At the back of a floor scrubber, this cover carries the controls and closes the body above the rear panel; 400 a year are built. With z from the floor and y rearward in mm, its front edge meets the top lid along a seam that starts at y 199, z 882 and leans 3 degrees forward as it rises. The rear panel below ends at z 848, with its face at y 395. Two frame straps at x ±215 stand behind that face and lean forward 27.5 degrees above z 888. Each takes an M4 screw at z 868 and another 50 mm up the slope. It holds a touch screen (body 154 x 90 x 28, M3 screws at ±84, ±52), a 22 mm stop button 150 mm beside it, and two rear lamps of 120 x 40, narrowing to 80 at the top, at x ±174. Wet hands will slap the button.

A cover some 530 mm wide and 200 mm deep would need a costly mould for 400 a year, so it is thermoformed from 8 mm ABS sheet in a female tool, then routed, drilled and painted. With the floor that is trimmed away, the form has some 2.7 times the area of its mouth, so the sheet thins to the 3 mm wall drawn here on average, and to less in the corners. The tool's finish shows outside, and the sides taper by 2 degrees toward the rear, so the piece comes out of the tool by its open front. The edges where the sides meet the control face and the hood are drawn sharp, and a formed sheet can't fill a sharp edge. The order for the tool therefore asks for 6 mm outside on them, like the bends across the piece, which a 12 mm ball cutter leaves there of itself.

The control face follows the straps, at 27.5 degrees from upright, so a standing user can read the screen. The frame doesn't back the button, however: the nearest strap edge is 53 mm from its middle, and the 3 mm face alone, taken as a plate 140 mm square, would give about 4 mm under 100 N. So a 3 mm ABS plate of 100 x 100 is bonded behind the button over its whole area, before the hole is routed through both. Twice the thickness is 8 times as stiff, which leaves 0.5 mm, and the 20 mm of bare face round the plate adds some 0.1 mm. The button's nut clamps 6 mm there, and the plate stays 3 mm clear of the strap. Above the button a hood stands 28 mm further back than the top of that face. It shades the screen from lights well ahead, though not from one straight overhead, and its rear face takes the lamps. A 4 mm hole behind each lamp passes the lead. At the x ±174 asked for, the lamps don't fit: the rear face is flat for only 36 mm of height, and at mid-height it ends at x 228, where a lamp would reach 233. The sides can't be widened for them, since they must meet the lid and taper toward the rear. The lamps and their holes therefore sit at x ±160 and 2 mm above the middle of the face, where the lamps stay 7 mm inside its ends. That is 14 mm further in than asked, and the lead engineer must agree to it. The lamps keep their 40 mm of height: they reach up to 3 mm past the flat, onto the 6 mm bends, and are bonded with an adhesive that fills the gap of up to 0.6 mm there.

The screen's window is 4 mm wider and 7 mm higher than its body, and is routed straight in from behind. The lower edge is trimmed at z 851, which leaves 3 mm over the rear panel, and the front edge starts 1.25 mm behind the seam line.

The part in build123d (millimetres):

```python
"""Console."""

import math
from functools import cache
from build123d import *

SIDES = (1, -1)
AFT = (0, 1, 0)
RIGHT = (1, 0, 0)
LEFT = (-1, 0, 0)
CUT = Mode.SUBTRACT
M3_CLEAR = 3.4
M4_CLEAR = 4.5


def sin(degrees):
    return math.sin(math.radians(degrees))


def cos(degrees):
    return math.cos(math.radians(degrees))


def tan(degrees):
    return math.tan(math.radians(degrees))


CONSOLE_WALL = 3
LEAN = 6.5
TUCK = 17.5
ROOF_SLOPE = 3
REAR_DRAFT = 1.5
HIP_X, HIP_Z = 335, 279  # the widest line
TAIL_Y, TAIL_HEM_Z, TAIL_TOP_Z, TAIL_CORNER = 395, 153, 848, 24
SEAM, SEAM_HIP_Y, SEAM_TOP_Y, SEAM_TOP_Z = 2.5, 132, 199, 882
TRIM_R = 4.5  # inside corners of routed edges
RING_Y = 165
SCREEN_SIZE, SCREEN_SCREW, STOP_X, SWITCH_HOLE = (154, 90), (84, 52), 150, 22.5  # the console's controls
STOP_PLATE = (100, 3)  # side and thickness of the plate that is bonded behind the stop button
TAIL_LAMP_X, TAIL_LAMP_UP = 160, 2  # up from the middle of the hood's rear face, to the middle of its flat
TOP_Z = 850
CONSOLE_STAY_X, CONSOLE_SCREW_Z, CONSOLE_SCREW_UP = 215, 868, 50


def side_x(z):
    return HIP_X - (z - HIP_Z) * tan(LEAN) if z > HIP_Z else HIP_X - (HIP_Z - z) * tan(TUCK)


def tail_y(z):
    return TAIL_Y - max(HIP_Z - z, 0) * tan(TUCK)


def flank_x(y, z):
    """The rear cover's side, which narrows toward the tail."""
    return side_x(z) - (y - SEAM_HIP_Y) * tan(REAR_DRAFT)


def roof_z(y):
    return 1063 + (y - 10) * tan(ROOF_SLOPE)


def far(p):
    return -p[0], *p[1:]


def whole(half):
    return [*half, *map(far, half[::-1])]


TAIL_LEVELS = (TAIL_TOP_Z + 8, HIP_Z, TAIL_HEM_Z - 8)
TAIL_SIDE = [(flank_x(tail_y(z) - TAIL_CORNER, z), tail_y(z) - TAIL_CORNER, z) for z in TAIL_LEVELS]
TAIL_BACK = [(x - TAIL_CORNER, y + TAIL_CORNER, z) for x, y, z in TAIL_SIDE]
ROOF = Plane((0, RING_Y, roof_z(RING_Y)), RIGHT, (0, -sin(ROOF_SLOPE), cos(ROOF_SLOPE)))
LID_SEAM = Plane((0, SEAM_TOP_Y, SEAM_TOP_Z), RIGHT, -ROOF.y_dir)
CONSOLE_Y, CONSOLE_DRAFT = 184, 2
CONSOLE_SECTION = [(197, 1088), (236, 1046), (247, 977), (268, 886), (266, 843)]
CONSOLE_BACK = [(0, 335, 1066), (0, 358, 1027), (0, 330, 1013), (0, TAIL_Y, 888)]


def face_between(low, high, share=0.5, x=0):
    """A plane on the band between two corners, with z pointing out of the body."""
    a, b = Vector(x, *low[1:]), Vector(x, *high[1:])
    across = Vector(1, 0, 0) if a.Y < 0 else Vector(-1, 0, 0)
    return Plane(a + (b - a) * share, across, across.cross(b - a))


TAIL = Plane((0, TAIL_Y, 0), LEFT, AFT)
DESK = face_between(CONSOLE_BACK[3], CONSOLE_BACK[2])
DESK_FOOT = face_between(CONSOLE_BACK[3], CONSOLE_BACK[2], 0)
TAIL_LAMPS = [face_between(CONSOLE_BACK[1], CONSOLE_BACK[0], x=s * TAIL_LAMP_X) for s in SIDES]


def outline(points, radius=0):
    """A face within the points, its corners rounded by radius."""
    area = sum(a[0] * b[1] - b[0] * a[1] for a, b in zip(points, [*points[1:], points[0]]))
    face = Face(Wire.make_polygon(points if area > 0 else points[::-1]))
    return face.fillet_2d(radius, face.vertices()) if radius else face


def grown(points, by):
    """The corners of an outline whose edges lie further out."""
    p = [Vector(q) for q in points]
    way = math.copysign(1, sum(a.cross(b).Z for a, b in zip(p, p[1:] + p[:1])))
    normals = [(b - a).normalized().cross(Vector(0, 0, way)) for a, b in zip(p, p[1:] + p[:1])]
    return [tuple(q + (m + n) * (by / (1 + m.dot(n))))[:2] for q, m, n in zip(p, normals[-1:] + normals, normals)]


def oblong(width, height, radius=0, at=(0, 0)):
    return outline([(at[0] + i * width / 2, at[1] + j * height / 2) for i, j in ((-1, -1), (1, -1), (1, 1), (-1, 1))], radius)


def pad(face, start, end, plane=Plane.XY, mode=Mode.ADD):
    """Extrudes a face on a plane from start to end along its normal."""
    extrude(plane.offset(start) * face, amount=end - start, dir=plane.z_dir, mode=mode)


def rounds(d, spots, start, end, plane=Plane.XY, mode=Mode.ADD):
    """Round bosses at the spots of a plane, from start to end along its normal."""
    add([plane * Solid.make_cylinder(d / 2, end - start, Plane((*spot, start))) for spot in spots], mode=mode)


def holes(d, spots, start=-1, end=20, plane=Plane.XY):
    rounds(d, spots, start, end, plane, CUT)


def four(x, y):
    return [(i * x, j * y) for i in SIDES for j in (SIDES if y else (1,))]


def two(x, y=0):
    return [(s * x, y) for s in SIDES]


FRONT_VIEW = Plane.XZ  # x across, y up, z toward the nose
SIDE_VIEW = Plane.YZ  # x toward the tail, y up, z to the right
KEEP = Mode.INTERSECT


def console_form(wall):
    """The console's outside, or with a wall the room in it; it runs on past the trimmed edges."""
    profile = grown([(CONSOLE_Y - 20, 1073), *(p[1:] for p in CONSOLE_BACK), (TAIL_Y, 780), (CONSOLE_Y - 20, 740)], -wall)
    face = outline(profile)
    for corner, r in zip(profile[1:5], (6 - wall, 6 - wall, 6 + wall, 6 - wall)):
        face = face.fillet_2d(r, [face.vertices().sort_by_distance(corner)[0]])
    section, corner = whole([*CONSOLE_SECTION, (265, 720)]), sum(TAIL_BACK[0][:2])
    with BuildPart() as part:
        loft([FRONT_VIEW.offset(-y) * outline(grown(section, -wall - (y - CONSOLE_Y) * tan(CONSOLE_DRAFT))) for y in (CONSOLE_Y, TAIL_Y + 10)], ruled=True)
        pad(face, -300, 300, SIDE_VIEW, KEEP)
        pad(outline(grown(whole([(300, 100), (300, corner - 300), (corner - 420, 420)]), -wall)), 700, 1100, mode=KEEP)
    return part.part


@cache
def console_blank():
    return console_form(0) - console_form(CONSOLE_WALL)  # the edges along the sides are drawn sharp; the tool rounds them by 6 mm outside


def screen_window():
    """Seen from behind."""
    return oblong(SCREEN_SIZE[0] + 4, (SCREEN_SIZE[1] + 7) * DESK.y_dir.Z, TRIM_R, (0, DESK.origin.Z - 0.7))


@cache
def make_console():
    with BuildPart() as part:
        add(console_blank())
        split(bisect_by=LID_SEAM.offset(-SEAM / 2), keep=Keep.BOTTOM)
        split(bisect_by=Plane.XY.offset(TOP_Z + 1), keep=Keep.TOP)
        pad(screen_window(), -80, 1, TAIL, CUT)
        holes(M3_CLEAR, four(*SCREEN_SCREW), -8, 2, DESK)
        pad(oblong(STOP_PLATE[0], STOP_PLATE[0], 5, (STOP_X, 0)), -CONSOLE_WALL - STOP_PLATE[1], -1, DESK)  # drawn into the face, as one piece with it
        holes(SWITCH_HOLE, [(STOP_X, 0)], -8, 2, DESK)
        holes(M4_CLEAR, two(CONSOLE_STAY_X, CONSOLE_SCREW_UP), -8, 2, DESK_FOOT)
        holes(M4_CLEAR, two(CONSOLE_STAY_X, CONSOLE_SCREW_Z), -400, -385, FRONT_VIEW)
        for lamp in TAIL_LAMPS:
            holes(4, [(0, TAIL_LAMP_UP)], -6, 2, lamp)
    return part.part


result = make_console()
```
